This neck joins the head of a hand pipette to its handle and guides the plunger rod. Heights are from the top of the yoke it stands on.

- Yoke: M8 × 0.75 thread, 9.5 mm through. The neck's lower end, at -10 mm, stops the piston bar.
- Rod: ground stainless, 3.99 ± 0.0025 mm, oiled. Tilt at a piston 49.5 mm off the axis must stay under 0.024 mm.
- Housing cap: 10.2 mm hole, sliding between 0 and 8 mm.
- Lever collar: 10.15 mm bore, turning between 16.3 and 19.8 mm, caught by a wire snap ring for a 10 mm shaft at 15 mm.
- Barrel: 20 mm outside, M16 × 1 thread, seated at 21.5 mm.
- Handle: comes down over the neck together with the barrel; the hole in its foot, 18.25 mm, must pass whatever the barrel seats on.
- Top face at 29 mm: carries two springs, 9 mm outside and 12 mm inside, and a stop sleeve landing between them with 45 N.

An end tip may be pushed up with 50 N, 49.5 mm off the axis. Expect ethanol and 121 °C steam. Make 3,000 a year.

Everything on the neck but two spanner holes is round and shares one axis, so it is turned, and the bore is honed to 4 H5. The bore runs the full 39 mm because length limits tilt: 0.0175 mm of play / 39 × 49.5 = 0.022 mm at the end piston.

Brass suits the stainless rod, which could gall in a stainless bore. The outside is nickel-plated 4 µm for wiping and steam. The bore is masked, since plating would close it by 8 µm, more than the H5 tolerance.

The weakest section is the relief above the lower thread, 7 mm outside and 4 mm inside. There 50 × 49.5 N mm gives 82 MPa, and even soft brass yields above 120.

A 10 mm shank carries cap and collar, with a shallow round groove for the snap ring. An 18 mm flange, 1.5 mm thick, gives the barrel a shoulder to tighten on. Two 2 mm holes in the top face take a pin spanner, so the plated shank need not be gripped.

CAD program (FreeCAD, mm):

```python
"""Neck. Joins yoke and barrel, guides the rod inside and the housing outside; its lower end stops the piston bar."""

import FreeCAD as App
import Part
from FreeCAD import Vector

FINE_D = 8
BAR_Z = 65
BAR_H = 6
BAR_TOP = BAR_Z + BAR_H  # rests on the neck's end, clear of the yoke, so that its stop cannot tilt it
YOKE_Z = BAR_TOP + 0.5
YOKE_H = 9.5
GUIDE_D = 4
GUIDE_LEAD = 0.3
NECK_Z, NECK_D, NECK_FLANGE_D, NECK_TOP = YOKE_Z + YOKE_H, 10, 18, 110
NECK_RING_Z, NECK_FLANGE_Z, SPANNER_X, SPANNER_D, SPANNER_H = 96, 101, 5.5, 2, 3
BARREL_Z = 102.5
BARREL_THREAD = 16


def turned(profile):
    """A solid of revolution about z from (diameter, height) corners."""
    points = [Vector(d / 2, 0, z) for d, z in profile]
    face = Part.Face(Part.makePolygon(points + points[:1]))
    return face.revolve(Vector(0, 0, 0), Vector(0, 0, 1), 360)


outside = [(FINE_D - 1, BAR_TOP), (FINE_D, BAR_TOP + 0.5), (FINE_D, NECK_Z - 1.2), (FINE_D - 1, NECK_Z - 1.2), (FINE_D - 1, NECK_Z), (NECK_D, NECK_Z),
           (NECK_D, NECK_FLANGE_Z), (NECK_FLANGE_D, NECK_FLANGE_Z), (NECK_FLANGE_D, BARREL_Z),
           (BARREL_THREAD - 1.4, BARREL_Z), (BARREL_THREAD - 1.4, BARREL_Z + 1.6), (BARREL_THREAD, BARREL_Z + 1.6), (BARREL_THREAD, NECK_TOP - 0.7), (BARREL_THREAD - 1.4, NECK_TOP)]
neck = turned([(d, z - NECK_Z) for d, z in [(GUIDE_D, BAR_TOP + GUIDE_LEAD), (GUIDE_D + 2 * GUIDE_LEAD, BAR_TOP), *outside, (GUIDE_D, NECK_TOP)]])
neck = neck.cut(Part.makeTorus(NECK_D / 2 + 0.1, 0.5, Vector(0, 0, NECK_RING_Z - NECK_Z)))  # seat of the snap ring DIN 7993 A10
for x in (-SPANNER_X, SPANNER_X):
    neck = neck.cut(Part.makeCylinder(SPANNER_D / 2, SPANNER_H, Vector(x, 0, NECK_TOP - NECK_Z - SPANNER_H)))  # for a pin spanner

result = neck
Part.show(result)
```
